Guests take towels and drinks out of a bay in a delivery robot, and this part is the inside they see. Origin: bay centre, on the steel floor plate; +y is the back.

- Plate above at 259 mm; frame posts at x ±150; cables behind y 152.
- The front is closed by a door that slides up and down. Its back face runs from (0, -127) to corners at (±92, -98), which an 18 mm radius rounds back to y -102, and on to (±140, -134); corner lugs reach y -109 between x 126 and 138. Nothing may touch it.
- The floor plate has M3 nuts at (±118, -50) and (±118, 90), and 80 mm holes at (±55, 75) where cups may sit lower.
- A box of 240 x 200 x 200 mm must fit; the load is 100 N.
- A spilt can must not run out at the front.
- Easy to wipe. 1,500 a year.

Spills settle the form: a tub in one piece, with no seams in its floor or corners. Moulded ABS gives that with a 3 mm wall, and the steel plate beneath carries the load.

The tub is 288 mm wide outside at the floor and 258.5 mm high. Its walls open by 1 degree so it leaves the mould, which still keeps them inside the posts at the top. The back corners have a 43 mm radius inside for wiping.

Along the front a kerb 12 mm high follows the door's curved back, 2.5 mm clear of the door and its lugs. It runs from side wall to side wall, so a can's contents stay in on a level floor.

Two wells, 72 mm across and 12 mm deep, drop through the plate's holes and steady cups. Four countersunk M3 screws lie flush with the floor; their holes are the one place a spill could pass, and the robot's electrics lie below. A bare head isn't sure to be tight on ABS, and the hole under it leaves 0.2 mm round the thread, so each head is bedded in neutral-cure silicone sealant. This is wiped flush and left to cure for a day before the bay is used; whoever takes the tub out beds the heads afresh.

The part in FreeCAD (millimetres):

```python
"""Liner. A tub, with a kerb along the door that keeps a spilt drink in it. Heights count from the ground: the floor plate's top is at z 600."""

import math
import FreeCAD as App
import Part
from FreeCAD import Vector

WALL = 3
DRAFT = 1
DOOR_HALF = 140
DOOR_GAP = 2.5
EAR, TONGUE_Y, DOOR_CORNER_Y, EAR_ROUND = (92, -98), -127, -134, 18
CATCH_LUG = [(114, -140), (114, -124), (126, -109), (137.8, -109), (138.3, -140)]
PANEL_Z = (372, 600)
HEAD_Z = 859
FLOOR_Z = PANEL_Z[1]
LINER_X, LINER_Y, LINER_ROUND, LINER_SCREWS = 144, (-130, 145.5), 46, [(s * 118, y) for s in (1, -1) for y in (-50, 90)]
CUP_AT = (55, 75)
CUP_D = 72
CUP_DEEP = 12
KERB_H = 12
SIDES = (1, -1)
CLEAR = {3: 3.4, 4: 4.5, 5: 5.5, 6: 6.6}  # clearance holes


def tan(degrees):
    return math.tan(math.radians(degrees))


def rod(d, start, end, taper=0):
    """A round bar from one point to another, which narrows by the taper."""
    way = end - start
    if taper:
        return Part.makeCone(d / 2, d / 2 - way.Length * tan(taper), way.Length, start, way)
    return Part.makeCylinder(d / 2, way.Length, start, way)


def both_ways(half):
    """An outline from its right half."""
    return [*half, *((-x, y) for x, y in half[::-1])]


def bend(before, at, after, r):
    """The start, middle and end of the arc that rounds a corner."""
    a, b = (before - at).normalize(), (after - at).normalize()
    half = a.getAngle(b) / 2
    reach = r / math.tan(half)
    return at + a * reach, at + (a + b).normalize() * (r / math.sin(half) - r), at + b * reach


def rounded(points, r, z=0):
    """A closed outline at a height, with its rearmost corners rounded."""
    rear = max(y for x, y in points)
    corners = [Vector(x, y, z) for x, y in points]
    bends = []
    for i, at in enumerate(corners):
        if abs(at.y - rear) < 1e-6:
            bends.append(bend(corners[i - 1], at, corners[(i + 1) % len(corners)], r))
        else:
            bends.append((at,))
    edges = []
    for i, arc in enumerate(bends):
        edges.append(Part.LineSegment(bends[i - 1][-1], arc[0]).toShape())
        if len(arc) == 3:
            edges.append(Part.Arc(*arc).toShape())
    return Part.Wire(edges)


def sunk_head(d):
    """The seat of an ISO 10642 head."""
    return round(2.24 * d + 0.1, 2)


def countersunk(places, d, depth):
    """Holes for countersunk screws, from the face that each head is flush with."""
    holes = []
    for at, way in places:
        head = sunk_head(d)
        holes += [rod(CLEAR[d], at + way * 2, at - way * depth), rod(head + 1, at + way * 0.5, at - way * ((head - d) / 2), 45)]
    return holes


def crescent():
    """The door's room seen from above: two ears, with the tongue between them."""
    front, corner, ear = Vector(DOOR_HALF, -260, 0), Vector(DOOR_HALF, DOOR_CORNER_Y, 0), Vector(EAR[0], EAR[1], 0)
    rise = EAR[1] - TONGUE_Y
    tongue_r = (EAR[0] ** 2 + rise ** 2) / (2 * rise)
    tongue_centre = Vector(0, TONGUE_Y + tongue_r, 0)

    # the ear's round touches the straight side and the tongue's arc
    along = (ear - corner).normalize()
    inward = Vector(-along.y, along.x, 0)
    p = ear + inward * EAR_ROUND - tongue_centre
    b = p.dot(along)
    t = -b - math.sqrt(b ** 2 - p.dot(p) + (tongue_r + EAR_ROUND) ** 2)
    centre = tongue_centre + p + along * t
    ear_arc = (
        centre - inward * EAR_ROUND,
        centre + (ear - centre).normalize() * EAR_ROUND,
        tongue_centre + (centre - tongue_centre).normalize() * tongue_r,
    )

    half = [front, *bend(front, corner, ear, 3), *ear_arc]
    right, left = [[Vector(s * v.x, v.y, 0) for v in half] for s in SIDES]
    edges = [
        Part.LineSegment(left[0], right[0]),
        Part.LineSegment(right[0], right[1]),
        Part.Arc(right[1], right[2], right[3]),
        Part.LineSegment(right[3], right[4]),
        Part.Arc(right[4], right[5], right[6]),
        Part.Arc(right[6], Vector(0, TONGUE_Y, 0), left[6]),
        Part.Arc(left[6], left[5], left[4]),
        Part.LineSegment(left[4], left[3]),
        Part.Arc(left[3], left[2], left[1]),
        Part.LineSegment(left[1], left[0]),
    ]
    return Part.Face(Part.Wire([e.toShape() for e in edges]))


def catch_lugs():
    """The plan of the door's two catch lugs."""
    return [Part.Face(rounded([(s * x, y) for x, y in CATCH_LUG], 4)) for s in SIDES]


def liner_solid(inset=0):
    outlines = []
    for z in (FLOOR_Z + inset, HEAD_Z - 0.5 + inset):
        wider = (z - FLOOR_Z) * tan(DRAFT) - inset
        points = both_ways([(LINER_X + wider, -160 - inset), (LINER_X + wider, LINER_Y[1] + wider)])
        outlines.append(rounded(points, LINER_ROUND + wider, z))
    solid = Part.makeLoft(outlines, True, True)
    bottom = [e for e in solid.Edges if abs(e.CenterOfMass.z - FLOOR_Z - inset) < 0.01 and e.CenterOfMass.y > -150]
    solid = solid.makeFillet(6 - inset, bottom)
    cups = []
    for s in SIDES:
        at = Vector(s * CUP_AT[0], CUP_AT[1], FLOOR_Z + inset)
        cups.append(rod(CUP_D + 2 * (WALL - inset), at, at - Vector(0, 0, CUP_DEEP), 5))
    return solid.fuse(cups).removeSplitter()


def liner_screws():
    return [(Vector(x, y, FLOOR_Z + WALL), Vector(0, 0, 1)) for x, y in LINER_SCREWS]


def door_way(gap, z):
    """What the door and its catch lugs sweep, seen from above and grown by the gap."""
    return [plan.makeOffset2D(gap).Wires[0].translated(Vector(0, 0, z)) for plan in [crescent(), *catch_lugs()]]


def kerb_face(gap, lean, heights):
    """The door's room, grown by the gap at the liner's floor, with faces that lean by that angle."""
    plans = [door_way(gap + (z - FLOOR_Z) * tan(lean), z) for z in heights]
    rooms = [Part.makeLoft(list(outlines), True, True) for outlines in zip(*plans)]
    return rooms[0].fuse(rooms[1:]).removeSplitter()


top = FLOOR_Z + WALL + KERB_H
liner = liner_solid()
liner = liner.cut(liner_solid(WALL).cut(kerb_face(DOOR_GAP + WALL, -DRAFT, (FLOOR_Z, top))))
liner = liner.cut(kerb_face(DOOR_GAP, DRAFT, (FLOOR_Z - 1, top)))
front = [(LINER_Y[0], FLOOR_Z - 1), (LINER_Y[0] + 3, HEAD_Z), (-200, HEAD_Z), (-200, FLOOR_Z - 1)]
front = Part.Face(Part.makePolygon([Vector(-200, y, z) for y, z in front + front[:1]]))
liner = liner.cut(front.extrude(Vector(400, 0, 0)))
liner = liner.cut(countersunk(liner_screws(), 3, WALL))  # the heads are bedded in silicone sealant, which keeps spills off the electrics

result = liner.removeSplitter()
Part.show(result)
```
